A prosthetic hand's palm is 16 mm thick, and its little-finger corner swings 30° toward the palm's face to cup round a handle. Design that corner; 40 a year.

Datum: the 8 mm hinge pin at mid-thickness; u along it, v toward the corner.

- Pin supports: palm wall up to u 0, the ring finger's lug from u 30.6. Behind the pin, the palm's wall and a rib on its back stand at v −7.8; the rib reaches 12 to 14 mm from mid-thickness.
- Ring finger's piece: edge through (30.6, 13), (37.2, 24.7), (53.8, 38.5).
- Knuckle: 3 mm pin at (48.3, 46.6); the finger points 48° from u toward v, turned 36° about its length, so that its closing side leans away from the hinge. Its fork slot is 6.6 mm wide; it bends 0 to 90°.
- Two 0.8 mm cords cross the hinge at u 15.7, 4.6 mm toward the face and 6.1 mm toward the back, and pass the knuckle pin 4 and 3.8 mm off. In this piece the closing cord runs in a nylon tube, 1.6 mm outside, glued into its duct.
- Back cover: 2.2 mm tapping screws at (12, 15.1), (24.9, 29.2).

Worst outside load: 5.9 N on the straight finger, 78 mm from the hinge. The closing cord pulls up to 85 N in normal use.

The piece is a hinge, a knuckle and a cord duct in one, and no straight drill could make the curved ducts. I print it solid in ABS on its palm face, then drill the pin bores.

Two lugs, at u 0.3 to 6 and 23.3 to 30.3, run on the pin with an 8.2 mm bore and leave the middle open for the cords. A heel on the back ties them together and meets the palm's rib when the hand is flat. The contact lies about 11 mm from the pin's axis, so the load gives 5.9 × 78/11 = 42 N there. A flat on each lug's nose meets the palm's wall at 30°.

The knuckle is a 6 mm tongue with 0.3 mm free on each side and a 3.2 mm bore. Its square back stops the finger at straight. The cord ducts are 2 mm wide, bent on a 10 mm radius where there is room, and the closing one has a rounded lip at the knuckle.

CAD program (CadQuery, mm):

```python
"""Little palm.

Origin on the hand's wrist pin, at mid-thickness: X toward the fingers, Y toward the thumb, Z out of the palm's face.
The brief's datum is the frame DIAGONAL: u runs along its x, v against its y.
"""

import math
import cadquery as cq

GAP = 0.3  # between printed faces that move
NOSE = 0.8
SMALL_PILOT = 1.8

KNUCKLE = (91, -31)  # middle of the first pin
FAN = -7  # from X toward the thumb
TWIST = 36  # about its own length; it keeps the outer fingers apart as the palm cups
HEIGHT = 13.6
TONGUE = 6  # width of its tongues
BACK = 3.8  # the opening cord runs this far behind the first pin
ARM = 4  # the closing cord's hole in front of it

PALM_RANGE = 30
STOP_PLAY = 0.05  # between the faces that stop a joint at straight
PIN_FREE = 3.2
CORD_HOLE = 2
CORD_SLIT = 1.7
BELL_R = 3  # a liner's end lies on this radius as its joint bends
PALM_T = 16
PALM_EDGE = 0.6
HINGE_FREE = 8.2
LUG_R, WINDOW = 7.5, 5.5  # round the diagonal; from a pin to the moving part's body
CLEAR = LUG_R + GAP  # from this pin to the palm's wall
STOP_HEEL = 6.5
STOP_SUNK = 1
DIAGONAL_ANGLE = 41
DIAGONAL = cq.Location((24, -27.5, 0), (0, 0, 1), DIAGONAL_ANGLE)  # x along the pin of the ring and little palm segments
LITTLE_LUGS = ((0.3, 6), (23.3, 30.3))
LITTLE_EDGE = -37
PARTING, PARTING_GAP = (68, -23), 2.6  # the bend between ring and little segments
LANE = 3.2  # cords side by side at the wrist
CORD_Z, CHANNEL_BEND = 4.6, 10
BACK_Z = 6.1  # an opening cord has a longer arm at a hinge of the palm, so that this waits for the digit's first joint
BACK_R, BACK_TOP = 280, (48, 4, 8.5)  # dome of the back covers: radius; place and height of its crown
COVER_CORNER = 1.2
COVER_SCREWS = [(43, -31), (62, -33.2)]

SHOULDER = HEIGHT / 2 + 0.1 + GAP  # from a pin to the faces that stand on each side of its joint

# The finger's place: origin on its first pin, x along it, z the way it closes
FINGER = (
    cq.Location((*KNUCKLE, 0))
    * cq.Location((0, 0, 0), (0, 0, 1), FAN)
    * cq.Location((0, 0, 0), (1, 0, 0), TWIST)
)


def at(frame, x=0, y=0, z=0):
    """A point of a frame, in the frame that this lies in."""
    return (frame * cq.Location((x, y, z))).toTuple()[0]


def flat(frame, x, y):
    return at(frame, x, y)[:2]


def through_bore(diameter, length, lead):
    """A hole from z = 0 up to length, chamfered at both mouths."""
    r = diameter / 2
    side = [(0, 0), (r + lead, 0), (r, lead), (r, length - lead), (r + lead, length), (0, length)]
    return cq.Workplane("XZ").polyline(side).close().revolve(360, (0, 0, 0), (0, 1, 0))


def cord_way(points):
    """A cord's curved way through a piece."""
    points = [cq.Vector(*p) for p in points]
    edges, start = [], points[0]
    for a, corner, b in zip(points, points[1:], points[2:]):
        before, after = (corner - a).normalized(), (b - corner).normalized()
        back = CHANNEL_BEND * math.tan(before.getAngle(after) / 2)
        bend, end = corner - before * back, corner + after * back
        edges += [cq.Edge.makeLine(start, bend), cq.Edge.makeTangentArc(bend, before, end)]
        start = end
    return cq.Wire.assembleEdges([*edges, cq.Edge.makeLine(start, points[-1])])


def swept(path, outside):
    """A rod along a path."""
    start = cq.Plane(origin=path.startPoint(), normal=path.tangentAt(0))
    return cq.Workplane(start).circle(outside / 2).sweep(path, transition="transformed")


def bell():
    """Rounds the upper lip of a cord hole that runs along -x from the origin, through 45 degrees."""
    r, reach = CORD_HOLE / 2, BELL_R * math.sin(math.radians(45))
    half, middle = r - 0.1, math.radians(22.5)
    return (
        cq.Workplane("XZ", origin=(0, half, 0))
        .moveTo(0, 0)
        .lineTo(-reach, 0)
        .lineTo(-reach, r)
        .threePointArc(
            (BELL_R * math.sin(middle) - reach, r + BELL_R - BELL_R * math.cos(middle)),
            (0, r + BELL_R - reach),
        )
        .close()
        .extrude(2 * half)
    )


def tongue():
    """A tongue round a pin at the origin, rooted toward -x. Its square back stops the joint at straight; the cords run in its slit."""
    r, root, core = HEIGHT / 2, SHOULDER, BACK - 0.5
    stop, top = root - STOP_PLAY, ARM - CORD_HOLE / 2
    profile = (
        cq.Sketch()
        .circle(r)
        .push([(-root / 2, 0)])
        .rect(root, 2 * r)
        .reset()
        .push([(stop / 2, -r / 2 - 1)])
        .rect(stop, r - 2)
        .reset()
        .clean()
    )
    body = cq.Workplane("XZ", origin=(0, TONGUE / 2, 0)).placeSketch(profile).extrude(TONGUE)
    body = body.faces("|Y").edges().filter(lambda edge: edge.Center().x > 0).fillet(NOSE)
    slit = (
        cq.Workplane("XZ", origin=(0, CORD_SLIT / 2, 0))
        .moveTo(-root, -core)
        .lineTo(0, -core)
        .threePointArc((core, 0), (-math.sqrt(core**2 - top**2), top))
        .lineTo(-root, top)
        .lineTo(-root, r + 1)
        .lineTo(root, r + 1)
        .lineTo(root, -r - 1)
        .lineTo(-root, -r - 1)
        .close()
        .extrude(CORD_SLIT)
    )
    pin = through_bore(PIN_FREE, TONGUE, 0.3).rotate((0, 0, 0), (1, 0, 0), -90).translate((0, -TONGUE / 2, 0))
    return body.cut(slit).cut(pin)


def knuckle_face(y):
    """The corner of the finger's knuckle block at that y."""
    fan = math.radians(FAN)
    return KNUCKLE[0] - (SHOULDER + (y - KNUCKLE[1]) * math.sin(fan)) / math.cos(fan), y


def cord_route(side):
    """A cord's corners from the palm to its digit's first joint; side 1 closes, -1 opens."""
    z = CORD_Z if side > 0 else -BACK_Z
    corners = [(20, -2 * LANE), (53, -29)] + [(69, -29)] * (side > 0)
    offset = ARM if side > 0 else -BACK
    return [*((*corner, z) for corner in corners), at(FINGER, -SHOULDER - 8, 0, offset), at(FINGER, 1 - SHOULDER, 0, offset)]


def slab(points):
    return (
        cq.Workplane("XY", origin=(0, 0, -PALM_T / 2))
        .polyline(points)
        .close()
        .extrude(PALM_T)
        .faces("|Z")
        .edges()
        .chamfer(PALM_EDGE)
    )


def lug(length, hole):
    """Round a hinge pin along x. The flat of its nose comes to lie on the palm's wall at the end of the hinge's range, and stops it there."""
    top, radius, turn = PALM_T / 2, LUG_R, math.radians(PALM_RANGE)
    foot = (CLEAR * math.cos(turn), CLEAR * math.sin(turn))
    nose = [(radius - 2, 0), foot, (foot[0] - (top - foot[1]) * math.tan(turn), top)]
    block = [*nose, (-WINDOW - 2, top), (-WINDOW - 2, -top), (radius - 1, -top), (radius - 1, -1), nose[0]]
    profile = cq.Sketch().circle(radius).polygon(block).clean()
    body = cq.Workplane("YZ").placeSketch(profile).extrude(length).faces("|X").edges().chamfer(NOSE / 2)
    return body.cut(through_bore(hole, length, 0.3).rotate((0, 0, 0), (0, 1, 0), 90))


def stop_heel():
    """Ties a hinged part's lugs together behind the pin, flush with the covers. At flat it bears on the palm's rib, about 11 from the pin's axis."""
    start, end = LITTLE_LUGS[0][0], LITTLE_LUGS[1][1]
    near, far = CLEAR - STOP_PLAY, -STOP_HEEL
    return under_dome([flat(DIAGONAL, x, y) for x, y in ((start, near), (end, near), (end, far), (start, far))], sunk=STOP_SUNK)


def segment_outline(edge):
    """The little palm segment, up to that far from the diagonal pin."""
    x, y = PARTING
    half = PARTING_GAP / 2
    start, end = LITTLE_LUGS[0][0], LITTLE_LUGS[1][1]
    corner = flat(DIAGONAL, start, 0)
    return [
        flat(DIAGONAL, start, -edge),
        (corner[0] + (corner[1] - LITTLE_EDGE) * math.tan(math.radians(DIAGONAL_ANGLE)), LITTLE_EDGE),
        knuckle_face(LITTLE_EDGE),
        knuckle_face(y - half + 0.5),
        (x - 0.3, y - half),
        flat(DIAGONAL, end, -15),
        flat(DIAGONAL, end, -edge),
    ]


def under_dome(points, sunk=0):
    """All between the palm's back and the dome, inside these corners."""
    x, y, crown = BACK_TOP
    middle = cq.Plane(origin=(x, y, BACK_R - PALM_T / 2 - crown), xDir=(0, 0, 1), normal=(1, 0, 0))
    dome = cq.Workplane(middle).sphere(BACK_R)
    return (
        cq.Workplane("XY", origin=(0, 0, sunk - PALM_T / 2))
        .polyline(points)
        .close()
        .extrude(-sunk - crown - 1)
        .edges("|Z")
        .fillet(COVER_CORNER)
        .intersect(dome)
    )


part = slab(segment_outline(WINDOW))
for start, end in LITTLE_LUGS:
    part = part.union(lug(end - start, HINGE_FREE).val().moved(DIAGONAL * cq.Location((start, 0, 0))))
part = part.union(stop_heel())

for side in (1, -1):
    part = part.cut(swept(cord_way(cord_route(side)), CORD_HOLE))
part = part.cut(bell().val().moved(FINGER * cq.Location((-SHOULDER, 0, ARM))))

part = part.union(tongue().val().moved(FINGER))

back = cq.Workplane(cq.Plane(origin=(0, 0, -PALM_T / 2), xDir=(1, 0, 0), normal=(0, 0, -1)))
part = (
    part.copyWorkplane(back)
    .pushPoints([(x, -y) for x, y in COVER_SCREWS])
    .cskHole(SMALL_PILOT, SMALL_PILOT + 2 * 0.3, 90, depth=8)
)

result = part
```
